An operator in gloves works the drive clutch of a cutting carriage with this lever, on top of the machine among sparks and dust.
- An upright 8 mm shaft stands 15 mm above the deck. It has a flat 3.5 mm from its axis, 6 mm high and centred 4.5 above the deck.
- The shaft turns 115 degrees counter-clockwise from clutch in to clutch out; stops elsewhere limit it.
- The foot of a post has a straight side 10.5 mm from the shaft's axis, at 0 degrees, and is 11 mm high. Towards 270 degrees that side ends after 2 mm in a corner of 12 mm radius. With the clutch in, the shaft's flat faces 255 degrees.
- The post carries a level round sleeve that crosses above the lever. Its underside is 32 mm above the deck.
- Torque at the shaft: 0.3 N m.
- The lever must not rub on the deck, and must come off for service.
- 2,000 levers a year.

The post's foot decides where the lever may point. I set the arm 90 degrees from the flat, so it swings from 165 to 280 degrees, beside the post. Its round end at the shaft has a radius of 9, which leaves 1.5 to the foot's side. The tightest place is at 280 degrees, where the arm passes the foot's rounded corner at about 0.8.

The arm is a flat paddle 18 wide and 5 thick. Its outer end is centred 22 mm from the shaft, where 0.3 N m needs about 14 N. A shallow dish gives the finger a hold. A 15 mm hub carries the paddle 10 mm above the deck, clears the deck by 1, and holds an M4 set screw level with the flat. To come off the shaft, the lever rises 14, which leaves 3 under the sleeve.

Die-cast zinc gives the dish, drafted sides and cored hole in one shot. Only the 8 mm bore is reamed and the screw hole tapped. Chrome plating protects it from corrosion and dirt.

CAD program (FreeCAD, mm):

```python
"""Clutch lever. The shaft's axis is z, and the deck lies at z = 125. The arm points along -x, which is the brief's 165 degrees, with the clutch in."""

from math import radians, tan

import FreeCAD as App
import Part
from FreeCAD import Vector

Y = Vector(0, 1, 0)
Z = Vector(0, 0, 1)
LEAD_IN = 0.4


def boss(at, way, d, length, draft=0):
    """A round boss that is d across at at, and narrows by draft along way."""
    if draft == 0:
        return Part.makeCylinder(d / 2, length, at, way)
    return Part.makeCone(d / 2, d / 2 - length * tan(radians(draft)), length, at, way)


def stadium(a, b, low, high, height):
    """A slot-shaped block from a back to b along -x, low wide at its foot and high wide at its top."""
    r, s = low / 2, high / 2
    front = Part.makeCone(r, s, height, Vector(0, 0, 0), Z, 180)
    front.rotate(Vector(0, 0, 0), Z, -90)
    front.translate(a)
    back = Part.makeCone(r, s, height, Vector(0, 0, 0), Z, 180)
    back.rotate(Vector(0, 0, 0), Z, 90)
    back.translate(b)
    corners = [b + Vector(0, y, z) for y, z in ((-r, 0), (r, 0), (s, height), (-s, height), (-r, 0))]
    middle = Part.Face(Part.makePolygon(corners)).extrude(a - b)
    return middle.multiFuse([front, back]).removeSplitter()


LEVER_Z = (126, 135, 140)
LEVER_L = 22


def lever_casting():
    hub, paddle, top = LEVER_Z
    thick = top - paddle
    lever = stadium(Vector(0, 0, paddle), Vector(-LEVER_L, 0, paddle), 18, 18 - 2 * thick * tan(radians(2)), thick)
    lever = lever.makeFillet(1.5, [e for e in lever.Edges if e.CenterOfMass.z > top - 0.01])

    floor = top - 2.5
    pocket = stadium(Vector(-11.5, 0, floor), Vector(-LEVER_L, 0, floor), 12 - 2 * 2.5 * tan(radians(15)), 12, 2.5)
    lever = lever.cut(pocket)
    lever = lever.fuse(boss(Vector(0, 0, hub), Z, 15, paddle - hub, -2)).removeSplitter()

    # The sharp concave edges: round the pocket's floor, and where the boss meets the paddle
    inside_corners = [e for e in lever.Edges if abs(e.CenterOfMass.z - floor) < 0.01 and e.BoundBox.ZLength < 0.01]
    inside_corners += [e for e in lever.Edges if isinstance(e.Curve, Part.Circle)
                       and abs(e.Curve.Center.z - paddle) < 0.01 and e.Curve.Radius < 8.5]
    return lever.makeFillet(0.8, inside_corners)


casting = lever_casting()

# Reamed bore for the shaft, with its lead-in
bore = boss(Vector(0, 0, LEVER_Z[0] - 3), Z, 8, 19)
mouth = Part.makeCone(4 + LEAD_IN, 4, LEAD_IN, Vector(0, 0, LEVER_Z[0]), Z)

# M4 set screw, from the hub's side into the bore
tapped = boss(Vector(0, -7.5 - 3, 129.5), Y, 4, 3 + 5.5)

result = casting.cut(bore).cut(mouth).cut(tapped).removeSplitter()
Part.show(result)
```
